A spraying drone carries 40 L of farm chemicals in a container that lifts straight out, 40,000 a year, under up to 1.8 g in flight. With x right, y forward and z up from the floor, it hangs between rails whose inner faces are at x ±160 and rests on three 26 mm swivel pads, at (0, 262, 600) and (±172, -80, 642); the battery's front is at y -109 within x ±146, folded arms pass outside x ±215, a radar's seat begins at y 311, and the nose cover cuts across from (152, 208) to (82, 285). A 38 mm suction pipe joins its underside at (0, 24, 277), a level switch needs a 15 mm hole at (70, 28), and the filler takes a screw cap for a 104 mm neck with a 4 mm lead.

Forty litres must fit round rails, battery and radar, in a material that chemicals don't attack. Blow-moulded HDPE gives such a hollow shape without a seam to weld.

The upper part is 414 mm wide and rests on the pads by its shoulders. Below, a sump 306 mm wide drops between the rails with 7 mm to spare on each side. The back is recessed to y -106 for the battery, and the front corners are slanted to pass the nose cover.

The mould parts at y 50. Long faces lean 1.5° both ways from there, so both halves draw, and edges are blended generously to keep the stretched wall from thinning. The filler neck serves as the blowing opening and leans 10° outward. The outlet and switch holes are cut afterwards.

The wall is nominally 3 mm. Over the pads it is estimated to reach 22 MPa at 1.8 g, against a yield of about 25, so that place has to be tested first.

The part in CadQuery (millimetres):

```python
"""Tank."""

import math
import cadquery as cq

CAST_DRAFT = 1.5
RAIL_SLOPE, RAIL_LEVEL = 11, 561
RIM = 30
TANK_PARTING, TANK_TOP, TANK_SHOULDER, TANK_BOTTOM, TANK_WALL, TANK_BLEND = 50, 750, 594, 276, 3, 14
TANK_BELT = [((0, TANK_TOP), (0, 1)), ((207, 0), (1, 0)), ((207, 716), (0.87, 0.5)), ((0, TANK_SHOULDER), (0, -1))]  # (x, z) and normal
TANK_ENDS = [((0, 135, 746), (0, 0.56, 0.83)), ((0, 285, 0), (0, 1, 0)), ((207, 125, 0), (0.77, 0.635, 0)), ((207, 125, 672), (0.56, 0.54, 0.63)), ((0, -152, 0), (0, -1, 0))]
SUMP_BELT = [((0, 660), (0, 1)), ((153, 0), (1, 0)), ((153, 318), (0.7, -0.7)), ((0, TANK_BOTTOM), (0, -1))]
SUMP_BACK = ((0, -76, 342), (0, -0.924, -0.382))
SUMP_ENDS = [((0, 236, 0), (0, 1, 0)), ((150, 186, 0), (0.77, 0.635, 0)), ((0, 236, 372), (0, 0.48, -0.88)), SUMP_BACK, ((0, -94, 0), (0, -1, 0))]
TANK_BAY, TANK_EAR, TANK_STEP = ((0, -106, 0), (0, -1, 0)), ((152, -106, 0), (-1, -0.15, 0)), ((0, 40, TANK_SHOULDER), (0, -0.5, -0.87))
TANK_GROOVE_X, TANK_GROOVE_Z, TANK_CROWN = 32, 734, 1500
THREAD_LEAD = 4
THREAD_H = 0.9
THREAD_BASE = 1.7
THREAD_TOP = 0.6
THREAD_START = 8
NECK_TAPER = 0.2
FILLER_AT = (-126, TANK_PARTING, 752)
FILLER_TILT = -10
FILLER_D = 104
FILLER_H = 38
CELL_H = 34
CELL_BALL = 8
CELL_REAR_Y = -92
PUMP_AT = (0, -12, 236)
RISER_Y = 36
LEVEL_AT, LEVEL_HOLE = (70, 40), 15  # the level switch in the tank's bottom


def tan(degrees):
    return math.tan(math.radians(degrees))


def faceted(facets, blend, inset=0, mirrors=((1, 1, 1), (-1, 1, 1))):
    """The body inside the facets and their mirror images, every edge blended; with inset, the room inside a wall."""
    core = cq.Workplane("XY", origin=(0, 0, 150)).box(1800, 1800, 2100)
    done = set()
    for at, normal in facets:
        for flip in mirrors:
            p, n = (tuple(a * b for a, b in zip(v, flip)) for v in (at, normal))
            if n not in done:
                done.add(n)
                origin = cq.Vector(*p) - cq.Vector(*n).normalized() * blend
                outside = cq.Workplane(cq.Plane(origin, normal=n)).rect(6000, 6000).extrude(6000)
                core = core.cut(outside)
    skin = core.solids().val().shell([], blend - inset)
    return cq.Solid.makeSolid(max(skin.Shells(), key=lambda s: s.Area())).fix()


def creases(body):
    """The edges at which two faces meet at an angle."""
    found = []
    for edge in body.edges().vals():
        if edge.Length() > 0.001:
            middle = edge.positionAt(0.5)
            normals = [f.normalAt(middle) for f in edge.ancestors(body.val(), "Face").Faces()]
            if math.degrees(normals[0].getAngle(normals[-1])) > 20:
                found.append(edge)
    return found


def neck_thread(d):
    """One and a half turns of a moulded right-hand thread, on a neck whose mouth is at z = 0."""
    r = d / 2
    flank = (THREAD_BASE - THREAD_TOP) / 2 / THREAD_H
    root, crest = THREAD_BASE / 2 + 0.4 * flank, THREAD_TOP / 2
    return (
        cq.Workplane("XZ")
        .polyline([(r - 0.4, root), (r + THREAD_H, crest), (r + THREAD_H, -crest), (r - 0.4, -root)])
        .close()
        .sweep(cq.Wire.makeHelix(THREAD_LEAD, 1.5 * THREAD_LEAD, r), isFrenet=True)
        .translate((0, 0, -THREAD_START))
    )


BODY = cq.Location((0, 0, RAIL_LEVEL), (1, 0, 0), -RAIL_SLOPE)
FILLER = cq.Location(FILLER_AT, (0, 1, 0), FILLER_TILT)


def cell_tip(y, base):
    """The top of a swivel pad, taken at x 0."""
    px, py, pz = (BODY * cq.Location((0, y, base + CELL_H - CELL_BALL))).toTuple()[0]
    return px, py, pz + CELL_BALL


def belt(sides):
    """Facets that run fore and aft, drafted both ways from the tank's parting."""
    return [((x, TANK_PARTING, z), (nx, k * tan(CAST_DRAFT), nz)) for (x, z), (nx, nz) in sides for k in (1, -1)]


def hollowing(*facets):
    """The facets round all that lies outside every one of these."""
    return [(at, tuple(-c for c in normal)) for at, normal in facets] + [((0, -400, 0), (0, -1, 0)), ((0, 0, 0), (0, 0, -1))]


def tank_groove(inset):
    """Runs fore and aft over the top, crowned so that both halves of the mould draw."""
    x, z = TANK_GROOVE_X + inset * tan(22.5), TANK_GROOVE_Z - inset
    section = (
        cq.Sketch()
        .polygon([(x, z), (x + 40, z + 40), (-x - 40, z + 40), (-x, z), (x, z)])
        .vertices()
        .fillet(8 + inset)
        .reset()
    )
    crown = TANK_GROOVE_Z - TANK_CROWN
    return (
        cq.Workplane("XZ", origin=(0, TANK_PARTING, 0))
        .placeSketch(section)
        .revolve(20, (0, crown, 0), (1, crown, 0))
        .rotate((0, TANK_PARTING, crown), (1, TANK_PARTING, crown), -10)
    )


def filler_neck(inset, neck):
    r = FILLER_D / 2 - inset
    foot, throat = (60 - inset, 8 - inset / 2), (r, 17 - inset * 0.38)
    profile = (
        cq.Sketch()
        .polygon([(0, -30), (66 - inset, -30), foot, throat, (r - (neck - 17) * tan(NECK_TAPER), neck), (0, neck), (0, -30)])
        .vertices(cq.NearestToPointSelector((*foot, 0)))
        .fillet(7 - inset)
        .reset()
        .vertices(cq.NearestToPointSelector((*throat, 0)))
        .fillet(5 + inset)
        .reset()
    )
    return cq.Workplane("XZ").placeSketch(profile).revolve(360, (0, 0, 0), (0, 1, 0)).rotate((0, 0, 0), (0, 0, 1), 90)


def tank_body(inset=0, neck=FILLER_H):
    seat = (cell_tip(CELL_REAR_Y, RIM), (0, -tan(CAST_DRAFT), -1))
    body = cq.Workplane(obj=faceted(belt(TANK_BELT) + TANK_ENDS, TANK_BLEND, inset))
    body = body.cut(faceted(hollowing(seat, TANK_STEP), 10, -inset))
    body = body.newObject(creases(body)).fillet(8 - inset)
    body = body.cut(faceted(hollowing(TANK_BAY, TANK_EAR), 5, -inset))
    body = body.newObject(creases(body)).fillet(6.5 - inset)
    body = body.cut(tank_groove(inset))
    body = body.newObject(creases(body)).fillet(6.2 - inset)
    body = body.union(faceted(belt(SUMP_BELT) + SUMP_ENDS, TANK_BLEND, inset))
    body = body.newObject(creases(body)).fillet(5 + inset)
    body = body.union(filler_neck(inset, neck).val().moved(FILLER))
    # all but the neck's mouth
    edges = sorted(creases(body), key=lambda e: e.positionAt(0.5).z)[:-1]
    body = body.newObject(edges).fillet(3 + inset)
    if not inset:
        body = body.union(neck_thread(FILLER_D).translate((0, 0, FILLER_H)).val().moved(FILLER))
    return body


def sump_plane():
    """On the tank's bottom at x 0, y -12, from where both holes are measured; z into the tank."""
    y = PUMP_AT[1]
    z = TANK_BOTTOM + (TANK_PARTING - y) * tan(CAST_DRAFT)
    return cq.Plane((0, y, z), (1, 0, 0), (0, tan(CAST_DRAFT), 1))


tank_holes = (
    cq.Workplane(sump_plane())
    .workplane(offset=-1)
    .pushPoints([(0, RISER_Y)])
    .circle(25 / 2)
    .pushPoints([LEVEL_AT])
    .circle(LEVEL_HOLE / 2)
    .extrude(TANK_WALL + 2)
)

tank = tank_body().cut(tank_body(TANK_WALL, FILLER_H + 1)).cut(tank_holes)

result = tank
```
